In a toy gun that fires round 6 mm plastic pellets, this part stores at least 12 of them under a lid and lets them fall one by one into a rubber breech. The breech's opening is 8.2 mm across, on top of the bore, from 5.5 to 8.5 mm above its axis. The lid is about 34 mm above that axis, and the space between runs from 39 mm behind the opening's centre to 6 mm ahead of it, and is 25 mm across. A rib of the left gun shell roofs the left half of this space: its underside is 15.7 mm above the axis over the opening's centre, and rises 25° aft until 32 mm behind it. Other ribs of the two shells support the part from below and stop it at both sides. The gun may be level or raised by up to 20°, shoots more than twice a second, and shakes. Jams can't be cleared without opening the gun, and 50,000 are made a year.

Pellets in an open bin can wedge against each other and form an arch over the outlet. So there is no bin here, only a lane in which two pellets can't lie side by side. It is 6.3 to 6.8 mm wide for 6 mm pellets, and its path of about 68 mm holds a dozen, with more in the spout.

To fit the length, the lane runs aft under the lid, turns, and comes forward again. The slopes allow for the gun's angle. The first floor falls 5° aft and 10° across, and raising the gun only makes it steeper lengthwise. The second falls 25° forward, so 5° remain at a 20° rise. It is open on top and relies on the shell's roof, 7.7 mm above its floor, to keep pellets from piling up; its walls end 0.25 mm below that roof.

The spout is about 8.4 mm across and is pressed into the breech's 8.2 mm opening, and the shells' ribs steady the long end, so it needs no fastener. ABS with even 1.1 mm walls moulds well, and every wall leans by 0.6°, so one core forms the lane from above, right down to the spout.

The model, in FreeCAD:

```python
"""Hopper. It holds 14 pellets in single file; z is up from the bore's axis, x runs forward and y to the left.
The breech's opening is centred on x = 28.3, y = 0."""

import FreeCAD as App
import Part
from FreeCAD import Vector
from math import radians, tan

RIB_DRAFT = 0.6
LANE_WIDE, LANE_WALL, LANE_TURN, LANE_HIGH = 6.5, 1.1, 4.6, 7.7
FILL_LANE, FEED_LANE, LANE_FRONT, LANE_REAR, LANE_BEND = -7, 5.7, 18, -5.7, 12
FILL_FLOOR, FILL_FALL, FEED_FLOOR, FEED_FALL = 25.3, (5, 10), 21.2, 25  # heights at x = 0; degrees aft and across, and forward
BREECH_X = 28.3


def slope(height, draft=RIB_DRAFT):
    return abs(height) * tan(radians(draft))


def brick(x0, x1, y0, y1, z0, z1):
    return Part.makeBox(x1 - x0, y1 - y0, z1 - z0, Vector(x0, y0, z0))


def peg(x, y, d, z0, z1, draft=RIB_DRAFT):
    """A round of diameter d at z0, narrowing toward z1."""
    high = abs(z1 - z0)
    return Part.makeCone(d / 2, d / 2 - slope(high, draft), high, Vector(x, y, z0), Vector(0, 0, z1 - z0))


def lane_plan(wall, z):
    """The hopper's lane from above, or with a wall, its outline."""
    half = LANE_WIDE / 2 + wall
    points = [Vector(x, y, z) for x, y in (
        (LANE_FRONT - LANE_WIDE / 2, FILL_LANE), (LANE_REAR, FILL_LANE), (LANE_REAR, FEED_LANE),
        (LANE_BEND, FEED_LANE), (BREECH_X, 0))]
    ways = [(b - a).normalize() for a, b in zip(points, points[1:])]
    normals = [Vector(-way.y, way.x, 0) for way in ways]  # toward the outside of the turns

    # each round: centre, radius, and the directions of its start, middle and end
    outer, inner = [], []
    for corner, n0, n1 in zip(points[1:-1], normals, normals[1:]):
        centre = corner - (n0 + n1) * (LANE_TURN / (1 + n0.dot(n1)))
        middle = (n0 + n1).normalize()
        outer = outer + [(centre, LANE_TURN + half, n0, middle, n1)]
        inner = [(centre, LANE_TURN - half, n1, middle, n0)] + inner
    front = (points[-1], half, normals[-1], ways[-1], normals[-1] * -1)
    back = (points[0], half, normals[0] * -1, ways[0] * -1, normals[0])
    rounds = [[centre + n * r for n in (start, middle, end)]
              for centre, r, start, middle, end in outer + [front] + inner + [back]]

    edges = []
    last = rounds[-1][2]
    for start, middle, end in rounds:
        edges += [Part.LineSegment(last, start).toShape(), Part.Arc(start, middle, end).toShape()]
        last = end
    return Part.Wire(edges)


def pad(wall, z0, z1, draft=RIB_DRAFT):
    """The lane's plan at z0, narrowing toward z1."""
    return Part.makeLoft([lane_plan(wall, z0), lane_plan(wall - slope(z1 - z0, draft), z1)], True, True)


def above(height, normal):
    """All that lies over the plane through this height at x = 0, y = 0."""
    space = Part.makeBox(200, 200, 200, Vector(-100, -100, 0))
    space.Placement = App.Placement(Vector(0, 0, height), App.Rotation(Vector(0, 0, 1), normal))
    return space


def over_floors(fill, feed, lap=0.0):
    """All that lies at least so high over the floor of the filling lane, and of the feeding lane, which laps the step between them."""
    aft, side = (tan(radians(a)) for a in FILL_FALL)

    def filling(step):
        return brick(-15, LANE_FRONT + 1.4, -15, -2.3, 0, 40).fuse(brick(-15, 2, -15, step, 0, 40)).removeSplitter()

    return [filling(-0.3).common(above(FILL_FLOOR + fill, Vector(-aft, side, 1))),
            brick(-15, 40, -15, 15, 0, 40).cut(filling(-0.3 - lap)).common(
                above(FEED_FLOOR + feed, Vector(tan(radians(FEED_FALL)), 0, 1)))]


HOPPER_RIM, HOPPER_FOOT = 31.2, 8.6

outline, lane = (pad(wall + 0.15, HOPPER_RIM, HOPPER_FOOT) for wall in (LANE_WALL, 0))
fill_part, feed_part = [outline.common(room) for room in over_floors(-1.2, -1.3, LANE_WALL)]
hopper = fill_part.fuse(feed_part).removeSplitter()
hopper = hopper.fuse(peg(BREECH_X, 0, 8.45, 10, 5.5)).removeSplitter()  # spout
for room in over_floors(0, 0):
    hopper = hopper.cut(lane.common(room))
hopper = hopper.cut(over_floors(0, LANE_HIGH - 0.25)[1])
hopper = hopper.cut(peg(BREECH_X, 0, LANE_WIDE + 0.06, 18, 5))

result = hopper.removeSplitter()
Part.show(result)
```
